- Closes the cable end of an electric gripper's body, and carries its connectors and a circuit board.
- Datum: back face z = 0, x from the middle, y up from the jaws' side; mm.
- Body end: 75 wide, y 2.3 to 101. M4 threads at (±28, 14.5) and (±28, 94.5); 2 mm spring pins at (±33.8, 8.3), half their 8 mm in each part. Adapter plates on the body's top and sides may overhang the cap.
- Two M12 panel connectors with one flat (towards +x, 5.2 off-centre), at (17.5, 73.5) and (17.5, 50). Their seals bear at z 10.1.
- Board, 66 wide, y 25.5 to 86.5, lying against z = 0; M3 screws at (−27.5, 80), (−27.5, 31), (29, 62), (12, 31).
- Light pipes, 3 mm, at (24.2, 38.8), (30.7, 38.8), (24.2, 31.8).
- Fingers pass below y 14, within x ±18.
- The bus cable's screen must reach the body's earth. IP40; 2,000 a year.

The cap is a shell with bosses, seats and counterbores on both sides. A die forms all of these at once, which pays at 2,000 a year, so it is cast in A380. Only the light pipe holes, pin holes and board threads are cut afterwards, in a jig.

- **Shell:** 11 mm thick with walls of about 2.2 mm. Draft is 1.5° outside and 3.5° in the core.
- **Outline:** 0.3 mm inside the body's faces, so an overhanging adapter plate clears the paint.
- **Connectors:** spot faces at z 10.1 and nut seats at z 7.5 leave a 2.6 mm panel. Each hole has a flat, so a connector fits one way round only.
- **Board:** four 6 mm bosses reach the back face, with M3 threads 5.5 deep.
- **Fingers:** a notch 38 mm wide, up to y 15.7.
- **Earth:** powder coat goes on the outside only. The bare back conducts from the connector nuts to the spring pins and the body.

The part in CadQuery (millimetres):

```python
"""Connector cap."""

import math
import cadquery as cq

WIDTH = 75
TOP = 101
MID = 51.5
SIDE = WIDTH / 2
FLAT_Y = 30.2  # the top mounting face
SHOULDER_Y, SHOULDER_H, SHOULDER_R, CORNER_R = 25, 49.2, 40, 1.2  # where the four shoulders start, from the middle
RELIEF_H, RELIEF = 61, 0.5
LOW_ROW_Z = 14.5
CAP_SCREW_Y = 28
CAP_SCREW_PITCH = 80
CAP_SCREWS = [(y, z) for y in (-CAP_SCREW_Y, CAP_SCREW_Y) for z in (LOW_ROW_Z, LOW_ROW_Z + CAP_SCREW_PITCH)]
CAGE_PIN_D = 2
CAP_T, CAP_INSET, CAP_WALL, CAP_EDGE, DRAFT, CORE_DRAFT = 11, 0.3, 2.2, 0.5, 1.5, 3.5
CROWN_X, CROWN_R = 22, 58  # the face falls away toward the sides
NOTCH_X, NOTCH_Y = 19, 15.7
PANEL_X, PANEL_YS, PANEL_DEPTH, SLOPE_DEPTH = 33.3, (24, 85.8), 0.6, 0.2
PAD_X, PAD_CORNER_Y, FOOT_CORNER_Y, PAD_R = 21.4, 80, 17.5, 1
BROW_Z, CAP_RELIEF_Z = 7.7, 5  # where the two slopes and the side reliefs end
SINK_D, SINK_Z, CAP_HOLE_D = 8, 7.4, 4.6
SCREW_BOSS_D, CORE_R, FOOT_POCKET_YS = 8.4, 0.6, (5.7, 16.4)
CAP_PINS, CAP_PIN_WALL, CAP_PIN_DEPTH = [(s * 33.8, 8.3) for s in (-1, 1)], 2.4, 4.4  # spring pins locate each cap and bond it to the housing
CONNECTOR_X, POWER_Y, BUS_Y, SPOT_D, SPOT_Z = 17.5, 73.5, 50, 17.5, 10.1
CONNECTOR_HOLE = 12.3
CONNECTOR_FLAT = 5.3
LIGHTS, LIGHT_D = [(24.2, 38.8), (30.7, 38.8), (24.2, 31.8)], 3.2
LIGHT_SEAT = 4
CAP_BOSSES, CAP_BOSS_D, CAP_BOSS_THREAD = [(-27.5, 80), (-27.5, 31), (29, 62), (12, 31)], 6, 5.5
THREADS = {2.5: (0.45, 2.05), 3: (0.5, 2.5), 4: (0.7, 3.3), 5: (0.8, 4.2), 6: (1, 5)}  # pitch, tap drill
DRILL_POINT = 140
LEAD_IN = 0.3


def rounded(wire, corners):
    """The wire with a fillet at each corner (x, y, radius)."""
    for x, y, radius in corners:
        if radius:
            corner = min(wire.Vertices(), key=lambda v: (v.Center() - cq.Vector(x, y, 0)).Length)
            wire = wire.fillet2D(radius, [corner])
    return wire


def rounded_outline(corners):
    """A closed wire through corners (x, y, radius)."""
    return rounded(cq.Wire.makePolygon([cq.Vector(x, y, 0) for x, y, _ in corners], close=True), corners)


def drafted(wire, height, angle):
    """The outline drawn up along Z, narrowing by that angle."""
    return cq.Workplane("XY").add(wire).toPending().extrude(height, taper=angle)


def both_sides(half):
    """The corners of the right half, bottom to top, and their mirror image."""
    return [*half, *[(-c[0], *c[1:]) for c in reversed(half)]]


def placed(solid, points):
    """A copy of the solid at each point."""
    return cq.Workplane("XY").pushPoints(points).eachpoint(lambda loc: solid.moved(loc))


def cones(points, bottom, top, height):
    """Upright cones that stand on those points, by their radii."""
    return placed(cq.Solid.makeCone(bottom, top, height), points)


def edges_between(faces, others):
    """The edges where the one kind of face meets the other."""
    borders = [e for f in others for e in f.Edges()]
    return [e for f in faces for e in f.Edges() if any(e.isSame(b) for b in borders)]


def turned(profile):
    """A solid of revolution about Z through (radius, z)."""
    return cq.Workplane("XZ").polyline(profile).close().revolve(360, (0, 0, 0), (0, 1, 0)).val()


def drill_depth(size, thread):
    """A blind tapped hole is drilled two pitches past its thread."""
    return thread + 2 * THREADS[size][0]


def point_length(d, angle=DRILL_POINT):
    return d / 2 * math.tan(math.radians(90 - angle / 2))


def tapped_hole(size, thread):
    """Up from z = 0: lead-in, thread, and the tap drill's end."""
    r, core, depth = size / 2, THREADS[size][1] / 2, drill_depth(size, thread)
    return turned([(0, 0), (r + LEAD_IN, 0), (r, LEAD_IN), (r, thread), (core, thread), (core, depth), (0, depth + point_length(2 * core))])


def pin_hole():
    """Drilled for half of a cap's spring pin, up from z = 0."""
    r = CAGE_PIN_D / 2
    return turned([(0, 0), (r + LEAD_IN, 0), (r, LEAD_IN), (r, CAP_PIN_DEPTH), (0, CAP_PIN_DEPTH + point_length(CAGE_PIN_D))])


def fall(distance, radius):
    """How far an arc of that radius has left its tangent."""
    return radius - math.sqrt(radius**2 - max(distance, 0) ** 2)


def spread(height):
    """How far a core's wall leans over that height."""
    return height * math.tan(math.radians(CORE_DRAFT))


def crown(z):
    """All that lies behind the cap's face, with the flat middle at z."""
    edge = SIDE + 2
    low = z - fall(edge - CROWN_X, CROWN_R)
    return (
        cq.Workplane("XZ")
        .moveTo(-edge, -1)
        .lineTo(edge, -1)
        .lineTo(edge, low)
        .radiusArc((CROWN_X, z), -CROWN_R)
        .lineTo(-CROWN_X, z)
        .radiusArc((-edge, low), -CROWN_R)
        .close()
        .extrude(-(TOP + 5))
    )


def slopes(lower=0.0):
    """All that lies behind the two slopes that fall from the panel's edges to the top and the notch."""
    z = CAP_T - SLOPE_DEPTH - lower
    drop = CAP_T - SLOPE_DEPTH - BROW_Z
    reach = lambda y0, y1: (y0 + 1.5 * (y1 - y0), z - 1.5 * drop)
    low, high = reach(PANEL_YS[0], NOTCH_Y), reach(PANEL_YS[1], TOP)
    return (
        cq.Workplane("YZ")
        .polyline([(low[0], -1), (high[0], -1), high, (PANEL_YS[1], z), (PANEL_YS[0], z), low])
        .close()
        .extrude(SIDE + 3, both=True)
    )


def slab(y0, y1, angle):
    """All between y0 and y1, narrowing upward by that angle."""
    lean = CAP_T * math.tan(math.radians(angle))
    return (
        cq.Workplane("YZ")
        .polyline([(y0, 0), (y1, 0), (y1 - lean, CAP_T), (y0 + lean, CAP_T)])
        .close()
        .extrude(WIDTH, both=True)
    )


def side_reliefs():
    """The steel that forms the relief in each side of a cap."""
    return (
        cq.Workplane("XY")
        .pushPoints([(s * (SIDE - CAP_INSET - RELIEF - 0.15 + 4), MID) for s in (-1, 1)])
        .rect(8, RELIEF_H)
        .extrude(CAP_RELIEF_Z, taper=2)
        .faces(">Z")
        .edges("|X")
        .fillet(1.5)
    )


def field_half(wider=0.0):
    """The right half of what is sunk between the four corner pads: the notch, the panel, and a slope above and below it."""
    half = [(NOTCH_X, -1, 0), (NOTCH_X, FOOT_CORNER_Y, 1), (PANEL_X, PANEL_YS[0] + 0.6, 1.5), (PANEL_X, PAD_CORNER_Y, 2), (PAD_X, PANEL_YS[1] + 0.5, 1), (PAD_X, TOP + 2, 0)]
    return [(x + wider, y, r) for x, y, r in half]


def cap_rim():
    """The two raised sides of a cap with their corner pads and counterbores; all their edges are blended."""
    side, high, radius = SIDE - CAP_INSET, SHOULDER_H - CAP_INSET, SHOULDER_R - CAP_INSET
    shoulder = high - fall(side - SHOULDER_Y, radius)
    inner = field_half()[-2:0:-1]
    plan = (
        cq.Workplane("XY")
        .moveTo(NOTCH_X, MID - high)
        .lineTo(SHOULDER_Y, MID - high)
        .radiusArc((side, MID - shoulder), -radius)
        .lineTo(side, MID + shoulder)
        .radiusArc((SHOULDER_Y, MID + high), -radius)
        .lineTo(PAD_X, MID + high)
        .polyline([(x, y) for x, y, _ in inner], includeCurrent=True)
        .close()
        .val()
    )
    plan = rounded(plan, [
        (side, MID - shoulder, CORNER_R),
        (side, MID + shoulder, CORNER_R),
        (NOTCH_X, MID - high, PAD_R),
        (PAD_X, MID + high, PAD_R),
        *inner,
    ])
    rim = (
        drafted(plan, CAP_T + 1, DRAFT)
        .intersect(crown(CAP_T))
        .cut(cones([(x, y, SINK_Z) for x, y in CAP_SCREWS], SINK_D / 2 - 0.1, SINK_D / 2 + 0.2, 4))
    )
    walls, tops = ([f for f in rim.faces().vals() if (abs(f.normalAt().z) < 0.2) == upright] for upright in (True, False))
    edges = [e for e in edges_between(walls, tops) if e.BoundingBox().zmin > SINK_Z + 0.1]
    return rim.newObject(edges).fillet(CAP_EDGE).mirror("YZ", union=True)


def cap_field():
    """The sunk middle of a cap, from the notch to the top."""
    return (
        crown(CAP_T - SLOPE_DEPTH)
        .intersect(slopes())
        .cut(slab(PANEL_YS[0] + 0.7, PANEL_YS[1] - 0.7, -CORE_DRAFT))
        .union(crown(CAP_T - PANEL_DEPTH).intersect(slopes()))
        .intersect(cq.Workplane("XY").add(rounded_outline(both_sides(field_half(1.5)))).toPending().extrude(CAP_T))
        .intersect(slab(NOTCH_Y, MID + SHOULDER_H - CAP_INSET, DRAFT))
    )


def cap_brow():
    """The top mounting face runs on into the cap, set back so that an adapter plate clears the paint."""
    y0, y1 = TOP - 2.2, TOP - CAP_INSET
    return (
        cq.Workplane("XY", origin=(0, (y0 + y1) / 2, 0))
        .rect(2 * FLAT_Y, y1 - y0)
        .extrude(BROW_Z + 0.2, taper=DRAFT)
        .faces(">Z")
        .edges("|Y")
        .fillet(2)
        .faces(">Y")
        .edges()
        .filter(lambda e: e.Center().z > 1)
        .fillet(CAP_EDGE / 2)
    )


def cap_outside():
    """A cap before it is cored: crowned face, sunk panel, counterbores, and the notch that lets the fingers pass."""
    return cap_field().union(cap_rim()).union(cap_brow())


def cored(outline, roof):
    """A drafted core that reaches up to that roof, with its top edge rounded."""
    return (
        drafted(outline, CAP_T - 1, CORE_DRAFT)
        .intersect(roof)
        .faces()
        .filter(lambda f: abs(f.normalAt().z) < 0.1)
        .edges()
        .filter(lambda e: e.BoundingBox().zmin > CAP_WALL)
        .fillet(CORE_R)
    )


def cap_room():
    """What the core takes out of the back of a cap: the room, the screw holes, and blind pockets in the feet, walled off from the room."""
    side, low, high = SIDE - CAP_INSET - RELIEF - CAP_WALL, CAP_SCREWS[0][1], CAP_SCREWS[1][1]
    land = SINK_D / 2 + 1.6
    room = [(NOTCH_X + 2, NOTCH_Y + 2.5, 2), (NOTCH_X + 4.5, low + land, 2), (side, low + land, 2), (side, high - land, 2), (CAP_SCREW_Y - land, high - land, 4), (CAP_SCREW_Y - land, TOP - CAP_WALL - 0.3, 2)]
    roof = crown(CAP_T - PANEL_DEPTH - CAP_WALL).intersect(slopes(CAP_WALL))
    tops = [f for f in roof.faces().vals() if f.normalAt().z > 0.5]
    sloping, level = ([f for f in tops if (abs(f.normalAt().y) > 0.1) == kind] for kind in (True, False))
    roof = roof.newObject(edges_between(sloping, level)).fillet(8)
    inner, outer, boss = NOTCH_X + CAP_WALL, CAP_PINS[1][0] - CAP_PIN_WALL, SCREW_BOSS_D / 2
    foot = [(inner, FOOT_POCKET_YS[0], 1.5), (outer, FOOT_POCKET_YS[0], 1.5), (outer, low - boss, 1.5), (CAP_SCREW_Y - boss, low - boss, boss),
            (CAP_SCREW_Y - boss, FOOT_POCKET_YS[1], 1.2), (inner, FOOT_POCKET_YS[1], 1.2)]
    pocket = cored(rounded_outline(foot), cq.Workplane("XY").box(WIDTH, TOP, 2 * (SINK_Z - CAP_WALL)))
    return (
        cored(rounded_outline(both_sides(room)), roof)
        .union(pocket)
        .union(pocket.mirror("YZ"))
        .union(cones(CAP_SCREWS, CAP_HOLE_D / 2 + 0.45, CAP_HOLE_D / 2, SINK_Z))
    )


def light_seat_z(x):
    """The back of the pad round a light pipe, whose end lies level with the panel."""
    return round(CAP_T - PANEL_DEPTH - fall(x - CROWN_X, CROWN_R) - LIGHT_SEAT, 1)


CONNECTORS = [(CONNECTOR_X, POWER_Y), (CONNECTOR_X, BUS_Y)]
NUT_SEAT_Z = SPOT_Z - 2.6


def connector_cap_outside():
    return cap_outside().cut(cones([(x, y, SPOT_Z) for x, y in CONNECTORS], SPOT_D / 2, SPOT_D / 2 + 0.3, 1))


def connector_cap_room():
    """The core of the connector cap, with nut seats, board bosses and pads for the light guide."""
    room = (
        cap_room()
        .cut(cones([(x, y, NUT_SEAT_Z) for x, y in CONNECTORS], SPOT_D / 2, SPOT_D / 2 + 1, 2))
        .cut(cones(CAP_BOSSES, CAP_BOSS_D / 2, CAP_BOSS_D / 2 + spread(CAP_T), CAP_T))
        .cut(cones([(x, y, light_seat_z(x)) for x, y in LIGHTS], 4, 4 + spread(4), 4))
    )
    # Holes with one flat take each connector one way round only
    depth = SPOT_Z - NUT_SEAT_Z
    radius, flat = CONNECTOR_HOLE / 2 + spread(depth), CONNECTOR_FLAT + spread(depth)
    half = math.sqrt(radius**2 - flat**2)
    hole = (
        cq.Workplane("XY", origin=(0, 0, NUT_SEAT_Z))
        .moveTo(flat, half)
        .threePointArc((-radius, 0), (flat, -half))
        .close()
        .extrude(depth, taper=CORE_DRAFT)
    )
    return room.union(placed(hole.val(), CONNECTORS))


def connector_cap_casting():
    return connector_cap_outside().cut(side_reliefs()).cut(connector_cap_room())


result = (
    connector_cap_casting()
    .cut(cq.Workplane("XY").pushPoints(LIGHTS).circle(LIGHT_D / 2).extrude(CAP_T))
    .cut(placed(tapped_hole(3, CAP_BOSS_THREAD), CAP_BOSSES))
    .cut(placed(pin_hole(), CAP_PINS))
)
```
